Two hubs carry the driven wheels of a 150 g robot, so 20 are needed a year. Each sits on a micro servo's star horn, whose six arms are 2.8 mm wide, reach 5.5 mm from the axis and stand 1.2 mm proud of the output's end face. The horn's middle is 7.2 mm across. An M2 × 6 screw with a 4 mm head goes into the output, which is tapped 4.5 mm deep. Outside, the hub takes a bought rubber tyre with a 24 mm bore, 3.6 mm wide, with an inner bead 1.3 mm wide that reaches down to 22.6 mm diameter. The servo stalls at 0.08 N m. The wheel runs indoors and must come off with one screw.

Round outside and keyed inside, the hub is turned from acetal bar and then milled from the back. Acetal is light and cuts cleanly.

The rim is 24 mm across and 3.6 mm wide, with a groove 1.3 mm wide and 0.7 mm deep for the tyre's bead. A star pocket 1.2 mm deep, with 0.05 mm of clearance at each flank, takes the horn's arms. At stall each arm pushes with about 0.08 / 0.0046 / 6 = 3 N, so the screw only has to hold the hub on.

A dish 0.6 mm deep in the outer face leaves 1.8 mm of hub under the screw's head, and 3 mm of the screw engages the output. Six 4.8 mm holes on a 16 mm circle take out nearly half a gram; the horn's arms lie between them. Two 1 mm slits pass through over two of the arms.

CAD program (CadQuery, mm):

```python
"""Wheel hub."""

import cadquery as cq

SLIP = 0.2  # clearance across a loose fit; the milled star pocket takes half
HORN_D = 7.2
HORN_ARMS, HORN_REACH, HORN_ARM_W = 6, 4.1, 2.8  # star horn, arms cut back
M2_CLEAR = 2.2
HUB_D, HUB_T = 24, 3.6
HUB_HOLES, HUB_HOLE_D, HUB_HOLE_CIRCLE = 6, 4.8, 16
HUB_DISH_D, HUB_DISH = 21.5, 0.6
HUB_GROOVE_W, HUB_GROOVE_D = 1.3, 22.6
HUB_SLIT_W, HUB_SLIT_L, HUB_SLIT_AT = 1, 3.2, 3.7  # either side of the screw, over two arms of the horn
HORN_SEAT = 1.2  # star pocket in the hub's back


def star(more=0.0):
    """Outline of the horn, larger by more; its arms lie between the holes of the hub."""
    outline = cq.Sketch().circle((HORN_D + more) / 2)
    for i in range(HORN_ARMS // 2):  # each slot makes two opposite arms
        outline = outline.slot(2 * HORN_REACH, HORN_ARM_W + more, angle=(2 * i + 1) * 180 / HORN_ARMS)
    return outline.clean()


groove = (
    cq.Workplane("XY", origin=(0, 0, (HUB_T - HUB_GROOVE_W) / 2))
    .circle(HUB_D / 2)
    .circle(HUB_GROOVE_D / 2)
    .extrude(HUB_GROOVE_W)
)
seat = cq.Workplane("XY").placeSketch(star(SLIP / 2)).extrude(HORN_SEAT)
slits = (
    cq.Workplane("XY")
    .polarArray(HUB_SLIT_AT, 180 / HORN_ARMS, 360, 2)
    .slot2D(HUB_SLIT_L, HUB_SLIT_W)
    .extrude(HUB_T)
)

hub = (
    cq.Workplane("XY")
    .circle(HUB_D / 2)
    .extrude(HUB_T)
    .cut(groove)
    .faces(">Z")
    .workplane(origin=(0, 0, HUB_T))
    .circle(HUB_DISH_D / 2)
    .cutBlind(-HUB_DISH)
    .faces(">Z")
    .workplane(origin=(0, 0, HUB_T))
    .hole(M2_CLEAR)
    .faces(">Z")
    .workplane(origin=(0, 0, HUB_T))
    .polarArray(HUB_HOLE_CIRCLE / 2, 0, 360, HUB_HOLES)
    .hole(HUB_HOLE_D)
    .cut(seat)
    .cut(slits)
)

result = hub
```
